A small hand lever that tightens the tilt clamp on a laboratory instrument's arm.

- It sits fast on the clamp bolt's end: a plain round seat, 5.03 mm across and 6 mm high, above a head of 11 mm.
- The clamp needs 0.57 N·m. Users push with a thumb or finger, 30 N at most.
- It swings in a plane parallel to the bolt's head, in free space, through less than a turn.
- Gloved hands use it all day, so no sharp edges on the side that faces the user.
- Alcohol and saline reach it.
- Needed: 200 a year.

0.57 N·m from 30 N asks for a lever arm of 19 mm, so that is the distance from the bolt to the middle of the rounded tip. The shape is a flat taper, from a 10 mm hub to a 6 mm tip.

It is 6 mm thick, the full height of the bolt's seat, so the press fit has all its length. The 5 mm bore goes onto the 5.03 seat and has a 0.3 chamfer at its mouth, which starts it straight. The wall round the bore is 2.5 mm. The seat is plain, so friction alone carries the 0.57 N·m. At 0.03 of interference the hub yields slightly and presses on the seat with at least 100 MPa. Over the 5.3 mm between the chamfers, at a friction of 0.15, that holds 0.15 × 100 × π × 5² / 2 × 5.3 = 3100 N·mm, or 3.1 N·m. I ream the bore to H7 and ask the bolt's designer for a seat turned to 5.03 h6, which leaves at least 0.030 - 0.012 - 0.008 = 0.01 of interference. At that the pressure is still over 50 MPa, which holds 1.6 N·m.

Strength doesn't decide here: across the bore the bending stress is 570 / 87.5 = 6.5 MPa. Fingers and fit set the sizes. I mill it from 316 flat bar, which stands the alcohol wipes and the saline without a coating that hands would wear off. 303 is easier to mill, but it contains sulphur and pits where salt dries on it. The outer edge is chamfered by 1 mm for gloves; the side toward the bolt's head stays flat.

The model, in CadQuery:

```python
"""Tilt lever, milled from 316 flat bar."""

from math import sqrt
import cadquery as cq

LEAD_IN = 0.3
LEVER_HUB_D = 10
LEVER_TIP_D = 6
LEVER_L = 19
LEVER_T = 6
LEVER_BORE = 5  # reamed to H7, for a press fit on the bolt's 5.03 h6 seat

lean = (LEVER_HUB_D - LEVER_TIP_D) / 2 / LEVER_L
flank = [(r * lean + x, r * sqrt(1 - lean**2)) for x, r in ((0, LEVER_HUB_D / 2), (LEVER_L, LEVER_TIP_D / 2))]
(hub_x, hub_y), (tip_x, tip_y) = flank

lever = (
    cq.Workplane("XY")
    .moveTo(hub_x, hub_y)
    .lineTo(tip_x, tip_y)
    .threePointArc((LEVER_L + LEVER_TIP_D / 2, 0), (tip_x, -tip_y))
    .lineTo(hub_x, -hub_y)
    .threePointArc((-LEVER_HUB_D / 2, 0), (hub_x, hub_y))
    .close()
    .extrude(LEVER_T)
    .faces(">Z")
    .edges()
    .chamfer(1)
)
lever = lever.faces("<Z").workplane(origin=(0, 0, 0)).hole(LEVER_BORE)
lever = lever.faces("<Z").edges(cq.selectors.RadiusNthSelector(0)).chamfer(LEAD_IN)

result = lever
```
